Two like pistons drive one gear from opposite sides, the second rolled half a turn about its own axis. Datum: the piston's middle; x along it, y toward the gear.
- Cylinder: 22 mm bore, 98 mm long. Stroke 33 mm, ending flush with the cylinder's ends, plus 0.55 mm of adjustment.
- Gear: module 1, 21 teeth, 20°, axis at y = 19, 10 mm wide. Tooth force 430 N.
- A shock absorber M10 × 1, 47 mm long, goes into the right end. Its 12 mm collar, 3.5 mm thick, ends flush and takes 730 N.
- Lip seals 22 × 17 × 2.2 mm and split guide rings 22 × 18.9 × 2.5 mm, one of each at both ends.
- A 6 × 3 mm magnet faces away from the gear.
- 8 bar on either end, with no leak through the piston.
- 1200 a year.

Cylinder less stroke gives a length of 65 mm. The body is turned to 21.6 mm from 16MnCr5. The guide rings keep this steel 0.2 mm off the bore, and case hardening is for the teeth.

The rack has 15 gaps on a 52 mm flat, enough for the stroke and its adjustment. It is shifted by a quarter of a pitch, because only then do two like racks mesh with an odd number of teeth.

The absorber's hole is blind, 48 mm deep, so the chambers stay apart. The magnet's seat stops 2.5 mm short of it. Guide rings sit at ±26.8 mm and seals outside them at ±30.2 mm. Floors and corners of the pockets are rounded against cracks in the quench. A 12 by 4 mm slot in the left end lets a tool hold the rack square while the gear goes in.

The model, in build123d:

```python
"""Rack piston."""

import math
from build123d import *

DRILL_POINT = 118
MODULE = 1
TEETH = 21
PRESSURE_ANGLE = 20
BACKLASH = 0.04
PITCH_R = MODULE * TEETH / 2
TOOTH_PITCH = math.pi * MODULE
BORE_Y = 19
PISTON_D, PISTON_LENGTH, PISTON_CHAMFER = 21.6, 65, 0.4  # at the end of its stroke, a piston is flush with the housing's end
SEAL_X, SEAL_GROOVE_D, SEAL_GROOVE_WIDTH, SEAL_GROOVE_R = 30.2, 17, 2.6, 0.5
GUIDE_X, GUIDE_GROOVE_D, GUIDE_GROOVE_WIDTH = 26.8, 18.9, 2.6  # a guide ring at each end keeps the steel 0.2 off the bore
RACK_LINE = BORE_Y - PITCH_R
RACK_GAPS, RACK_FLAT = 15, 52  # long enough for 3 degrees more at each end
RACK_SHIFT = -TOOTH_PITCH / 4  # lets two like racks mesh with an odd number of teeth
CLOCK_SLOT, CLOCK_SLOT_DEPTH = (12, 4), 2.5  # along the teeth: the fitting tool holds the rack square by it
MAGNET_D = 6
MAGNET_FLOOR = 7.2
MAGNET_PLAY = 0.1
MAGNET_GLUE = 0.15
POCKET_R = 0.5  # round the floors of slot and magnet seat, against cracks in the quench
DAMPER_D = 10
DAMPER_PITCH = 1
DAMPER_LENGTH = 47
DAMPER_COLLAR, DAMPER_THREAD, DAMPER_SINK_D, DAMPER_SINK_R = 3.5, 12, 14, 0.8
DAMPER_ROOM, DAMPER_TAPPED = DAMPER_LENGTH + 1, DAMPER_COLLAR + DAMPER_THREAD + 2
DOWN = (Align.CENTER, Align.CENTER, Align.MAX)


def on(normal, *points):
    """Places for holes in a face that looks along normal."""
    return Locations(*[Plane(Vector(p), z_dir=normal).location for p in points])


def point_length(d):
    return d / 2 / math.tan(math.radians(DRILL_POINT / 2))


def sink(d, depth):
    """A flat-bottomed round recess."""
    Cylinder(d / 2, depth, align=DOWN, mode=Mode.SUBTRACT)


def drill(d, depth):
    """A blind hole with the drill's point; depth is that of its full diameter."""
    sink(d, depth)
    with Locations((0, 0, -depth)):
        Cone(0, d / 2, point_length(d), align=DOWN, mode=Mode.SUBTRACT)


def circles(part, d):
    return part.edges().filter_by(GeomType.CIRCLE).filter_by(lambda edge: math.isclose(edge.radius, d / 2))


end, flank = PISTON_LENGTH / 2, math.tan(math.radians(PRESSURE_ANGLE))
half_gap = lambda height: (TOOTH_PITCH / 2 + BACKLASH) / 2 + height * flank
with BuildPart() as piston:
    Cylinder(PISTON_D / 2, PISTON_LENGTH, rotation=(0, 90, 0))
    chamfer(piston.edges().filter_by(GeomType.CIRCLE), PISTON_CHAMFER)
    with BuildSketch(Plane.XY):
        with Locations((-SEAL_X, SEAL_GROOVE_D / 2), (SEAL_X, SEAL_GROOVE_D / 2)):
            RectangleRounded(SEAL_GROOVE_WIDTH, PISTON_D / 2, SEAL_GROOVE_R, align=(Align.CENTER, Align.MIN))
        with Locations((-GUIDE_X, GUIDE_GROOVE_D / 2), (GUIDE_X, GUIDE_GROOVE_D / 2)):
            Rectangle(GUIDE_GROOVE_WIDTH, PISTON_D / 2, align=(Align.CENTER, Align.MIN))
    revolve(axis=Axis.X, mode=Mode.SUBTRACT)
    # rack toward +y, magnet toward -y
    with BuildSketch(Plane.XY):
        with Locations((0, RACK_LINE + MODULE)):
            Rectangle(RACK_FLAT, PISTON_D, align=(Align.CENTER, Align.MIN))
        with Locations((RACK_SHIFT, RACK_LINE)):
            with GridLocations(TOOTH_PITCH, 0, RACK_GAPS, 1):
                root, top = -1.25 * MODULE, 1.1 * MODULE
                Polygon((-half_gap(root), root), (half_gap(root), root), (half_gap(top), top), (-half_gap(top), top), align=None)
    extrude(amount=PISTON_D, both=True, mode=Mode.SUBTRACT)
    with on((0, -1, 0), (0, -PISTON_D, 0)):
        sink(MAGNET_D + MAGNET_PLAY, PISTON_D - MAGNET_FLOOR + MAGNET_GLUE)
    fillet(circles(piston, MAGNET_D + MAGNET_PLAY), POCKET_R)
    # blind, so that the chambers stay apart
    with on((1, 0, 0), (end, 0, 0)):
        drill(DAMPER_D - DAMPER_PITCH, DAMPER_ROOM)
        sink(DAMPER_D, DAMPER_TAPPED)
        sink(DAMPER_SINK_D, DAMPER_COLLAR)
    fillet(circles(piston, DAMPER_SINK_D).sort_by(Axis.X)[0], DAMPER_SINK_R)
    with BuildSketch(Plane.YZ.offset(-end)):
        SlotOverall(*CLOCK_SLOT, rotation=90)
    extrude(amount=CLOCK_SLOT_DEPTH, mode=Mode.SUBTRACT)
    fillet(piston.edges(Select.LAST).group_by(Axis.X)[-1], POCKET_R)

result = piston.part
```
